This tray hangs under a toy quadcopter and carries battery and camera. Both come off without tools. Datum: craft centre, y to the tail, z = 0 at the frame's underside.

Four 2 mm screws hold it up at (±23, ±9). The pack is 35 mm wide, 70 to 72 mm long and 18 to 20.2 mm thick. It enters from behind, leads last, against a 4 mm foam cushion at the front. It warms in use.

The camera slides in from the front. Its lid is 32 mm wide and 1.2 mm thick, overhangs the 28 mm body by 2 mm a side and lies from y = -45.3 to -2.8. A springy tongue behind it has an 8 mm wide barb, 1.35 mm high, with its locking face at y = 9.4. A springy leaf in the lid rubs along the tray's underside on the way in, and then presses on it at (0, -20) with about 1.2 N.

A canopy screw at (0, 36) must stay reachable with the tray fitted. A hard landing presses the pack down with 16 N and pulls the camera with 4 N. 50,000 a year.

Two snap fits and a thin box make this an injection moulding, in polycarbonate, with 1.2 mm walls and a 1.4 mm floor. In a hard landing the four screws share little more than 20 N.

The bay is 36 mm wide, 20.5 mm deep and 73.5 mm long to the catch, so the cushion is squeezed to between 1.5 and 3.5 mm and holds the pack there. The catch is a floor tongue 18 mm wide, freed by two slits, with a 3.6 mm barb and a tab for the finger. An 18 mm pack can rise 2.5 mm. A 2.6 mm barb would then overlap it by only 0.1 mm, all on the rounded edge, and would not hold it. The 3.6 mm leaves 1.1 mm of hold and takes some 6 N at the tab. That strains the tongue's root by 1.5 × 1.4 × 3.6 / 22² = 1.6%, and ABS bears only about 1.1% time after time, so the tray is moulded in polycarbonate, which bears about 2.4%. The barb's hold still needs testing. At the rear the walls flare to guide the pack in, and drop to 5 mm for the fingers.

Below, two hooks a side carry the lid's edges. Windows over them replace slides; another takes the camera's barb. Slots in sides and floor cool the pack, and a 4.6 mm hole passes the screwdriver to the canopy's screw. The side slots still need a slide on each side of the mould.

The model, in CadQuery:

```python
"""Battery tray. Here z = 0 is the axis of the craft's spars, 3.7 mm above the frame's underside."""

import cadquery as cq

DRAFT = 0.6
WALL = 1.2
CLEAR = {1.4: 1.6, 1.7: 1.9, 2: 2.2}
CANOPY_POSTS = [(32, -6, 10), (-32, -6, 10), (0, -36, 21), (0, 36, 20)]  # x, y, height of the joint
SPAR = 5
FRAME_FLOOR = -SPAR / 2 - WALL
POST_WELL = 4.6
BAY_WIDTH, BAY_FRONT, BAY_REAR, BAY_DEPTH, TRAY_SCREWS = 36, -29.5, 45, 20.5, (46, 18)  # takes packs 18 to 20.2 thick and 70 to 72 long
BAY_FLARE_FROM, BAY_FLARE, BAY_KERB, TRAY_THICK = 22, 2.5, 5, 1.4
TRAY_UNDER = FRAME_FLOOR - BAY_DEPTH - TRAY_THICK
BATTERY_END = 44
TONGUE, TONGUE_LENGTH, TONGUE_TAB, BARB, BARB_WIDTH, PLAY = 18, 22, 8, 3.6, 12, 0.25  # in polycarbonate, lets go at about 6 N
CAMERA_TONGUE = (20, 8)
CAMERA_TONGUE_LENGTH = 12
CAMERA_WINDOW = 8
CAMERA_Y = -24
CAMERA_WIDTH = 28
CAMERA_LENGTH = 42.5
CAMERA_LIP = 2
CAMERA_HOOKS = (-25, -7)
CAMERA_HOOK = 6
CAMERA_LEAD_IN = 0.7
CAMERA_CATCH = CAMERA_Y + CAMERA_LENGTH / 2 + CAMERA_TONGUE_LENGTH


def slab(x, y, z):
    """A block between two values on each axis."""
    centre = (sum(x) / 2, sum(y) / 2, sum(z) / 2)
    return cq.Workplane("XY", origin=centre).box(abs(x[1] - x[0]), abs(y[1] - y[0]), abs(z[1] - z[0]))


TRAY_FLOOR = TRAY_UNDER + TRAY_THICK
LID_HALF = CAMERA_WIDTH / 2 + CAMERA_LIP
HOOK_UNDER = TRAY_UNDER - WALL - PLAY


def bay_outline(grow, rear):
    """The bay from above, grown all round; its sides flare toward the mouth."""
    half, flare = BAY_WIDTH / 2 + grow, BAY_FLARE * (rear - BAY_FLARE_FROM) / (BAY_REAR - BAY_FLARE_FROM)
    side = [(half, BAY_FRONT - grow), (half, BAY_FLARE_FROM), (half + flare, rear)]
    points = side + [(-x, y) for x, y in side[::-1]]
    return cq.Sketch().polygon([*points, points[0]]).vertices("<Y").fillet(0.6 + grow)


def tray_room():
    """The battery bay, open behind, with the walls cut down where the pack is gripped, and the windows over the camera's hooks, which form their ramps."""
    room = (
        cq.Workplane("XY", origin=(0, 0, TRAY_FLOOR))
        .placeSketch(bay_outline(0, BAY_REAR + 25))
        .extrude(BAY_DEPTH + 1, taper=-DRAFT)
    )
    rake = [(BAY_FLARE_FROM + 2, FRAME_FLOOR + 1), (BAY_FLARE_FROM + 9, TRAY_FLOOR + BAY_KERB), (BAY_REAR + 20, TRAY_FLOOR + BAY_KERB), (BAY_REAR + 20, FRAME_FLOOR + 1)]
    room = room.union(cq.Workplane("YZ").polyline(rake).close().extrude(1.5 * BAY_WIDTH, both=True))
    inner, outer = CAMERA_WIDTH / 2 + 0.1, LID_HALF + PLAY
    for y in CAMERA_HOOKS:
        front, rear = y - CAMERA_HOOK / 2 - 0.3, y + CAMERA_HOOK / 2 + 0.3
        window = [(front, HOOK_UNDER - CAMERA_LEAD_IN - 0.1), (y - 1, HOOK_UNDER), (rear, HOOK_UNDER), (rear, TRAY_FLOOR), (front, TRAY_FLOOR)]
        for side in (1, -1):
            room = room.union(
                cq.Workplane("YZ", origin=(side * inner, 0, 0)).polyline(window).close().extrude(side * (outer - inner))
            )
    return room


def tray_vents():
    return (
        cq.Workplane("YZ")
        .center(-2, TRAY_FLOOR + BAY_DEPTH / 2 - 0.5)
        .rarray(7, 1, 7, 1)
        .slot2D(12, 3.5, 90)
        .extrude(BAY_WIDTH, both=True)
    )


tray = (
    cq.Workplane("XY", origin=(0, 0, TRAY_UNDER))
    .placeSketch(bay_outline(WALL, BAY_REAR))
    .extrude(BAY_DEPTH + TRAY_THICK, taper=-DRAFT)
)
ears = (
    cq.Workplane("XY", origin=(0, 0, FRAME_FLOOR))
    .rarray(1, TRAY_SCREWS[1], 1, 2)
    .slot2D(TRAY_SCREWS[0] + 6.4, 6.4)
    .rarray(*TRAY_SCREWS, 2, 2)
    .circle(CLEAR[2] / 2)
    .extrude(-1.5)
)
tray = tray.union(ears)
for side in (1, -1):
    for y in CAMERA_HOOKS:
        tray = tray.union(slab((side * (CAMERA_WIDTH / 2 + 0.4), side * (LID_HALF + PLAY + WALL)), (y - CAMERA_HOOK / 2, y + CAMERA_HOOK / 2), (HOOK_UNDER - WALL, TRAY_UNDER)))
    stop = CAMERA_Y + CAMERA_LENGTH / 2 + PLAY / 2
    tray = tray.union(slab((side * (CAMERA_TONGUE[0] / 2 + 0.6), side * (CAMERA_WIDTH / 2 - 0.2)), (stop, stop + WALL), (HOOK_UNDER, TRAY_UNDER)))
tray = tray.cut(tray_room()).cut(tray_vents())

floor_cuts = (
    cq.Workplane("XY", origin=(0, 0, TRAY_UNDER))
    # slits that free the battery's catch
    .pushPoints([(side * (TONGUE + 1.5) / 2, BATTERY_END) for side in (1, -1)])
    .slot2D(2 * TONGUE_LENGTH, 1.5, 90)
    # takes the camera's barb, and a fingernail behind it
    .pushPoints([(0, CAMERA_CATCH + CAMERA_WINDOW / 2)])
    .rect(CAMERA_TONGUE[1] + 2, CAMERA_WINDOW)
    # vents, beside the ways of barb and leaf
    .pushPoints([(side * x, y) for x, y in ((9, -15), (14, 9)) for side in (1, -1)])
    .slot2D(14, 3.5, 90)
    # passes the driver to the canopy's rear screw
    .pushPoints([CANOPY_POSTS[3][:2]])
    .circle(POST_WELL / 2)
    .extrude(TRAY_THICK)
)
tray = tray.cut(floor_cuts)

tip = BATTERY_END + TONGUE_TAB
tray = tray.union(slab((-TONGUE / 2, TONGUE / 2), (BATTERY_END - 2, tip), (TRAY_UNDER, TRAY_FLOOR)))
barb = [(BATTERY_END, TRAY_FLOOR), (tip, TRAY_FLOOR), (BATTERY_END + 1.2, TRAY_FLOOR + BARB), (BATTERY_END, TRAY_FLOOR + BARB)]
tray = tray.union(
    cq.Workplane("YZ", origin=(-BARB_WIDTH / 2, 0, 0))
    .polyline(barb)
    .close()
    .extrude(BARB_WIDTH)
    .edges("|X and >Z")
    .fillet(0.3)  # spares the pack's foil
)

result = tray
```
